An underwater vehicle that dives to 150 m needs about 10 kg of lift from one block on its deck, between side plates 380 mm apart and from y -291 to 294 (y ahead from the axis of the vertical thruster, heights from the deck's top). Four M8 bolts in 12 mm sleeves hold it at x ±127, y 243 and -236, under discs 52 mm across. A thruster nozzle 112 mm across rises on the centre, narrows to 101 mm at 28 mm height and ends at 36 mm, with a bracket 30 mm wide ahead of it to y 68 and 21 mm height; an 80 mm sonar at y 170 lifts out with a socket reaching 54 mm toward the bow, and scans from 86 mm height. Hands reach in through slots in the side plates, 118 mm long at y 165 and -193, from 42 to 66 mm height. At the stern, the clip of the tether's pin reaches ahead to y -286 at 68 mm height; 20 blocks are needed a year.

The depth decides the material: closed-cell subsea foam of 288 kg/m³, rated for 240 m. Each litre lifts 0.71 kg, so 10 kg takes 14 L. A block 379 by 582 mm needs 76 mm of height for that after its cut-outs, and stays under the sonar's view.

It is routed from a slab, sealed with epoxy and painted. A 104 mm duct passes the vertical jet, and a seat 116 mm wide and 28 mm deep clears the nozzle's wide end, with a side pocket for the bracket. The sonar's slot is 84 mm wide and open toward the bow, so the socket rises through it. It runs into a notch 134 mm wide. The top edge at the stern is rounded to 26 mm, which clears the clip of the tether's pin by 2 mm.

Four recesses, 25.5 mm deep, give fingers room behind the hand slots. They stop 40 mm above the deck, which keeps the foam below them. The discs sink 6 mm into counterbores; each spreads a quarter of the lift, 25 N, over 2000 mm².

The part in CadQuery (millimetres):

```python
"""Float."""

import math
import cadquery as cq

SIDES = (-1, 1)  # port, starboard
INNER = 190  # half the width between the plates
HAND_Y = (165, -193)
DECK_T = 12
DECK_STERN = -303
FLOAT_T, FLOAT_PLAY = 76, 0.5
FLOAT_X, FLOAT_BOW = INNER - FLOAT_PLAY, 292
FLOAT_STERN = DECK_STERN + DECK_T + FLOAT_PLAY
FLOAT_EDGE_R, FLOAT_CORNER_R, FLOAT_HOLLOW_R, FLOAT_STERN_R = 4, 6, 11, 26
NOTCH_X, NOTCH_Y = 67, 243
DUCT_D = 104
HEAVE_SEAT_D, HEAVE_SEAT_DEPTH, HEAVE_NOTCH = 116, 28, (9, 62, 11)  # room for the heave nozzle, and x, y, radius of that for its bracket
RECESS_X, RECESS_L, RECESS_DEPTH = 164, 120, 36  # finger room behind the hand slots
DISC_AT = [(side * 127, y) for y in (243, -236) for side in SIDES]
DISC_D = 52
DISC_SUNK = 6
SLEEVE_HOLE = 12.5
SONAR_Y = 170
SONAR_D = 80
SONAR_SLOT = SONAR_D + 4


def rounded(height, *corners):
    """A block through corners (x, y, radius), given anticlockwise."""
    body = cq.Workplane().polyline([corner[:2] for corner in corners]).close().extrude(height)
    for x, y, radius in corners:
        if radius:
            body = body.edges(cq.NearestToPointSelector((x, y, height / 2))).fillet(radius)
    return body


def both_sides(*corners):
    """The corners of the +x half, from the bottom up, and then their mirror images."""
    return [*corners, *[(-x, y, radius) for x, y, radius in reversed(corners)]]


def belt(*circles):
    """The outline of a taut band round circles (x, y, radius), given anticlockwise."""
    spans = []
    for (x0, y0, r0), (x1, y1, r1) in zip(circles, [*circles[1:], circles[0]]):
        out = math.atan2(y1 - y0, x1 - x0) - math.acos((r0 - r1) / math.hypot(x1 - x0, y1 - y0))
        nx, ny = math.cos(out), math.sin(out)
        spans.append(((x0 + nx * r0, y0 + ny * r0), (x1 + nx * r1, y1 + ny * r1)))
    outline = cq.Workplane().moveTo(*spans[0][0])
    for (_, end), (after, _) in zip(spans, [*spans[1:], spans[0]]):
        outline = outline.lineTo(*end).tangentArcPoint(after, relative=False)
    return outline.close()


def heave_seat():
    x, y, radius = HEAVE_NOTCH
    return belt((0, 0, HEAVE_SEAT_D / 2), (x, y, radius), (-x, y, radius)).extrude(HEAVE_SEAT_DEPTH)


def float_block(recessed, height):
    """The plan of the float under, or through, the finger recesses, raised to height."""
    recesses = [corner for y in sorted(HAND_Y) for corner in (
        (FLOAT_X, y - RECESS_L / 2, FLOAT_CORNER_R), (RECESS_X, y - RECESS_L / 2, FLOAT_HOLLOW_R),
        (RECESS_X, y + RECESS_L / 2, FLOAT_HOLLOW_R), (FLOAT_X, y + RECESS_L / 2, FLOAT_CORNER_R))]
    corners = both_sides((FLOAT_X, FLOAT_STERN, FLOAT_CORNER_R), *(recesses if recessed else []), (FLOAT_X, FLOAT_BOW, FLOAT_CORNER_R),
                         (NOTCH_X, FLOAT_BOW, FLOAT_CORNER_R), (NOTCH_X, NOTCH_Y, FLOAT_HOLLOW_R),
                         (SONAR_SLOT / 2, NOTCH_Y, FLOAT_CORNER_R), (SONAR_SLOT / 2, SONAR_Y, 0))
    return (
        rounded(height, *corners)
        .cut(cq.Workplane().center(0, SONAR_Y).circle(SONAR_SLOT / 2).extrude(height))
        .cut(cq.Workplane().circle(DUCT_D / 2).extrude(height))
    )


stern_y, stern_z = FLOAT_STERN + FLOAT_STERN_R, FLOAT_T - FLOAT_STERN_R
stern_mid = FLOAT_STERN_R * math.sqrt(0.5)
stern_round = (
    cq.Workplane("YZ")
    .moveTo(FLOAT_STERN, stern_z)
    .threePointArc((stern_y - stern_mid, stern_z + stern_mid), (stern_y, FLOAT_T))
    .lineTo(stern_y, FLOAT_T + FLOAT_STERN_R)
    .lineTo(FLOAT_STERN - FLOAT_STERN_R, FLOAT_T + FLOAT_STERN_R)
    .lineTo(FLOAT_STERN - FLOAT_STERN_R, stern_z)
    .close()
    .extrude(INNER, both=True)
)

result = (
    float_block(True, FLOAT_T)
    .faces(">Z").edges().fillet(FLOAT_EDGE_R)
    .union(float_block(False, FLOAT_T - RECESS_DEPTH))
    .cut(stern_round)
    .faces(">Z").workplane(origin=(0, 0, FLOAT_T))
    .pushPoints(DISC_AT)
    .cboreHole(SLEEVE_HOLE, DISC_D + 2 * FLOAT_PLAY, DISC_SUNK)
    .cut(heave_seat())
)
```
